At each side of a greased ball bearing a rubber lip rubs on the 29 mm inner ring, and this part holds that rubber, which is bonded to it, central and fixed in the outer ring. With distances taken from the ball plane, the outer ring offers a ledge at 4.9 mm, from 38.6 to 40.4 mm diameter, and beside it a groove 1.3 mm wide and 41.8 mm in diameter that must be entered through the 40.4 mm recess; the cage turns up to 4.28 mm and a slinger turns from 6.7 mm outward. Fresh grease pushes outward at about 0.7 bar, some 50 N over the whole seal, and 200,000 are needed a year.

The part has to pass a 40.4 mm opening and then hold in a 41.8 mm groove. Soft DC01 strip, 0.38 mm thick, allows that: it is blanked, cupped and pierced, goes in with its rim straight, and the rim is then rolled outward into the groove.

As fitted, the rim is a half-round curl 1.3 mm high that fills the groove's width. It reaches 0.7 mm a side beyond the recess, which holds it against the 50 N push. The flat disc rests on the ledge, 0.6 mm clear of the cage, and the curl ends 0.5 mm short of the slinger.

The 32.5 mm bore leaves 1.75 mm a side round the inner ring for a flexible lip. The steel is phosphated so that the rubber bonds to it.

The part in build123d (millimetres):

```python
"""Seal carrier. As fitted: its rim is curled tight into the outer ring's groove.

z = 0 is the disc's face on the ledge, 4.9 mm from the ball plane; +z points outward, away from the balls.
"""

from build123d import *

SEAL_GROOVE_D = 41.8
SEAL_GROOVE_W = 1.3
CARRIER_BORE, CARRIER_T = 32.5, 0.38

curl = SEAL_GROOVE_W / 2
with BuildPart() as carrier:
    with BuildSketch(Plane.XZ), Locations((SEAL_GROOVE_D / 2 - curl, curl)):
        Circle(curl)
        Circle(curl - CARRIER_T, mode=Mode.SUBTRACT)
        Rectangle(curl, 2 * curl, align=(Align.MAX, Align.CENTER), mode=Mode.SUBTRACT)
        with Locations((0, -curl)):
            Rectangle((SEAL_GROOVE_D - CARRIER_BORE) / 2 - curl, CARRIER_T, align=(Align.MAX, Align.MIN))
    revolve(axis=Axis.Z)

result = carrier.part
```
